A small servo motor drives a robot's lifting screw by a toothed belt. It hangs, shaft up, from the part you are to design, which also sets the belt's tension.

Origin: the motor's axis with the belt taut; y points away from the screw.
- Two pillars below carry the part, with M4 threads at x ±39, y -17.5 and +10.5.
- The motor must be able to move 8 mm toward the screw to slip the belt on, and 1 mm away to tighten it.
- Motor: 40 mm square flange, Ø30 spigot 2.5 high, two M4 clearance holes on Ø46, at 45° and 225°. Its screws come from below.
- Four posts for a brake stand on top at x ±28, y ±8, with M4 studs 5 mm long.

The belt pulls with 100 N, 10.5 mm above the pillars' tops. The brake reacts with 0.5 N m. Motor heat should pass to the pillars. 2,000 a year.

A flat plate does all of it: motor below, brake posts above, and slots for the belt's tension. It is laser cut from 4 mm S235 and zinc plated. Steel is chosen for the threads, since motor screws and post studs both end in the plate: 4 / 0.7 = 5.7 turns of M4.

The plate is 90 x 50 mm. Four slots, 4.5 mm wide, allow 9 mm of travel. They lie evenly about the motor's axis at x ±39, y ±14. The pillar screws stand 3.5 mm off the slots' middles when the belt is taut, which gives 8 mm one way and 1 mm the other.

The slots end 4.25 mm from the plate's edge. A 30.2 mm hole centres the motor's spigot. The posts stand outside the motor's 40 mm flange, so the 1 mm of stud that comes through touches nothing. The belt's 100 N act only a few millimetres above the plate and are held by four clamped screws.

The part in build123d (millimetres):

```python
"""Lift motor plate, drawn where it stands in the robot.

The origin is on the axis of the joint that carries this arm, at floor level. The motor's axis is at x = 0, y = -125.27,
and the plate's underside, on the pillars' tops, at z = 352; y points away from the screw.
"""

import math
from build123d import *

FOREARM = 200
CLEAR = {3: 3.4, 4: 4.5, 5: 5.5, 8: 9}
PLATE_T = 4
SMALL_FRAME = dict(side=40, flange=6, pilot=30, pilot_l=2.5, pcd=46, screws=2, shaft=8, encoder=22)
BELT_PITCH = 5
MOTOR_TEETH = 24
LIFT_BELT = dict(teeth=58, nut=32, width=9, z=362.5)
LIFT_PLATE_Z, LIFT_PLATE, LIFT_SCREWS = 352, (90, 50), (78, 28)
BRAKE_POSTS = (56, 16)
LIFT_SLACK = 8
BELT_TAKE_UP = 1
DOWN = (Align.CENTER, Align.CENTER, Align.MAX)
FLIP = Rot(0, 180, 0)


def polar(radius, angle, centre=(0, 0)):
    return centre[0] + radius * math.cos(math.radians(angle)), centre[1] + radius * math.sin(math.radians(angle))


def circle_of(pcd, count, start=0, centre=(0, 0)):
    return [polar(pcd / 2, start + 360 * k / count, centre) for k in range(count)]


def corners_of(size, centre=(0, 0)):
    return [(centre[0] + i * size[0] / 2, centre[1] + j * size[1] / 2) for i, j in ((1, 1), (-1, 1), (-1, -1), (1, -1))]


def level(z):
    return Plane.XY.offset(z)


def above(points, z):
    return [Pos(x, y, z) for x, y in points]


def below(points, z):
    return [Pos(x, y, z) * FLIP for x, y in points]


def bore(places, d, depth, mode=Mode.SUBTRACT):
    with Locations(*places):
        Cylinder(d / 2, depth, align=DOWN, mode=mode)


def slab(plane, size, radius, centre=(0, 0)):
    with BuildSketch(plane) as outline:
        with Locations(centre):
            RectangleRounded(*size, radius)
    return outline.sketch


def belt_centres(belt):
    """The distance between the pulleys at which the belt is taut."""
    r1, r2 = (n * BELT_PITCH / (2 * math.pi) for n in (belt["nut"], MOTOR_TEETH))
    centres = belt["teeth"] * BELT_PITCH / 4
    for _ in range(20):
        a = math.asin((r1 - r2) / centres)
        centres = (belt["teeth"] * BELT_PITCH - r1 * (math.pi + 2 * a) - r2 * (math.pi - 2 * a)) / (2 * math.cos(a))
    return centres


LIFT_AXIS = (0, belt_centres(LIFT_BELT) - FOREARM)
PILLAR_Y = LIFT_AXIS[1] - (LIFT_SLACK - BELT_TAKE_UP) / 2
LIFT_PLATE_HOLES = corners_of(LIFT_SCREWS, (0, PILLAR_Y))
BRAKE_POST_HOLES = corners_of(BRAKE_POSTS, LIFT_AXIS)


def round_about(centre, points):
    return [(centre[0] + x, centre[1] + y) for x, y in points]


def motor_holes(frame):
    return circle_of(frame["pcd"], frame["screws"], 45)


def motor_plate(z, size, axis, screws, slack):
    extrude(slab(level(z), size, 5, axis), amount=PLATE_T)
    bore(above([axis], z + PLATE_T), SMALL_FRAME["pilot"] + 0.2, PLATE_T)
    with BuildSketch(level(z)) as slots:  # the plate is drawn back with a force gauge to tension the belt
        with Locations(*round_about((0, (slack - BELT_TAKE_UP) / 2), screws)):
            SlotCenterToCenter(slack + BELT_TAKE_UP, CLEAR[4], rotation=90)
    extrude(slots.sketch, amount=PLATE_T, mode=Mode.SUBTRACT)


with BuildPart() as plate:
    motor_plate(LIFT_PLATE_Z, LIFT_PLATE, LIFT_AXIS, LIFT_PLATE_HOLES, LIFT_SLACK)
    bore(below(round_about(LIFT_AXIS, motor_holes(SMALL_FRAME)) + BRAKE_POST_HOLES, LIFT_PLATE_Z), 4, PLATE_T)

result = plate.part
```
